- Hinge shaft of a lifting arm on a bench gauge. It joins the arm's hub on the left of a fixed head to a stop dog on the right.
- Datum: the head's right face; the head is 56 mm wide.
- Bushes: one in each face, bore 14 mm, 17 long, each with a flange 22 mm across and 1 thick on the face.
- Hub: bore 12 mm, from 57.5 to 86 mm left of the datum, with a key 4 x 4 x 22. It must be located endwise.
- Dog: 10 mm thick, starts 1.5 right of the datum; its 26 mm round recess has its floor 6 mm right of the datum.
- A brake spring pushes the hub away from the head with 950 N.
- Load: 150 N on the grip, 315 mm out, plus 1.8 N m of arm weight, less 5.5 N m of brake, passes through the shaft as 43.6 N m. The dog meets its stop with 6 kN.
- Swing 40°, 200 times an hour.
- 60 a year.

43.6 N m has to pass from hub to dog through a shaft that a 14 mm bush can hold. That calls for 42CrMo4, turned in one piece.

- Under the hub it is 12 mm. The 2.5 mm keyway leaves a 9.5 mm core: 16 x 43,600 / (π x 9.5³), about 260 MPa of shear. Normalised C45 yields near 200.
- The dog's 6 kN acts about 14 mm from the middle of the right bush and bends the 14 mm journal: 84,000 / 267 mm³ = 315 MPa.
- The step from 12 to 14 mm is the hub's end stop. An M4 thread in the left end draws the hub against it.
- At the right, a collar 5 mm thick runs on the bush's flange and takes the spring's 950 N. It is turned to 25.9 mm, so it also centres the dog in its recess.
- An M5 thread in the collar's middle and two M4 beside it, 19 mm apart, hold the dog.

The model, in CadQuery:

```python
"""Pivot shaft. Along z from its arm end; the collar at the far end runs on a bush's flange and carries the stop dog."""

import math
import cadquery as cq

EDGE = 1
DRILL_POINT = 140
SLIDE_PLAY = 0.04
COLUMN_X = 67
RIM_EDGE = 0.8
HEAD_W = 56
PIVOT_D = 12
BUSH_BORE = 14
BUSH_FLANGE_T = 1
ARM_X = -35
ARM_W = 48
HUB_X = ARM_X + ARM_W
HEAD_X = (COLUMN_X - HEAD_W / 2, COLUMN_X + HEAD_W / 2)
PIVOT_L = HEAD_X[1] - HUB_X + 3
HUB_L = HEAD_X[0] - HUB_X - BUSH_FLANGE_T - 0.5
END_THREAD_L = 10
HUB_KEY_AT = 13
HUB_KEY_L = 22
HUB_KEY_W = 4
SHAFT_KEYWAY = 2.5
DOG_SCREW_Z = 9.5
COLLAR_D = 26
COLLAR_T = 5
COLLAR_THREAD_L = 9
PITCH = {3: 0.5, 4: 0.7, 5: 0.8, 6: 1, 8: 1.25, 16: 2}


def turned(points):
    """Revolves an outline of (radius, z) about z."""
    return cq.Workplane("XZ").polyline(points).close().revolve(360, (0, 0, 0), (0, 1, 0))


def core_hole(thread):
    return round(thread - PITCH[thread] + 0.01, 1)


def tapped(thread, depth):
    """A blind thread, with its core hole three pitches deeper."""
    core = core_hole(thread) / 2
    core_depth = depth + 3 * PITCH[thread]
    tip = core_depth + core / math.tan(math.radians(DRILL_POINT / 2))
    return turned([(0, 0), (thread / 2, 0), (thread / 2, depth), (core, depth), (core, core_depth), (0, tip)])


radius, journal, collar = PIVOT_D / 2, (BUSH_BORE - SLIDE_PLAY) / 2, PIVOT_L + BUSH_FLANGE_T
shoulder = PIVOT_L - HEAD_X[1] + HUB_X + HUB_L

shaft = turned([(0, 0), (radius - 0.5, 0), (radius, 0.5), (radius, shoulder), (journal - 0.2, shoulder), (journal, shoulder + EDGE), (journal, collar),
                (COLLAR_D / 2 - 0.05, collar), (COLLAR_D / 2 - 0.05, collar + COLLAR_T), (0, collar + COLLAR_T)])
shaft = shaft.faces(">Z").edges().chamfer(RIM_EDGE)

shaft = shaft.cut(tapped(4, END_THREAD_L))
shaft = shaft.cut(tapped(5, COLLAR_THREAD_L).rotate((0, 0, 0), (1, 0, 0), 180).translate((0, 0, collar + COLLAR_T)))

keyway = (
    cq.Workplane(cq.Plane(origin=(radius, 0, HUB_KEY_AT), xDir=(0, 0, 1), normal=(-1, 0, 0)))
    .slot2D(HUB_KEY_L, HUB_KEY_W)
    .extrude(SHAFT_KEYWAY)
)
dog_screws = (
    cq.Workplane("XY", origin=(0, 0, collar))
    .pushPoints([(-DOG_SCREW_Z, 0), (DOG_SCREW_Z, 0)])
    .circle(4 / 2)
    .extrude(COLLAR_T)
)

result = shaft.cut(keyway).cut(dog_screws)
```
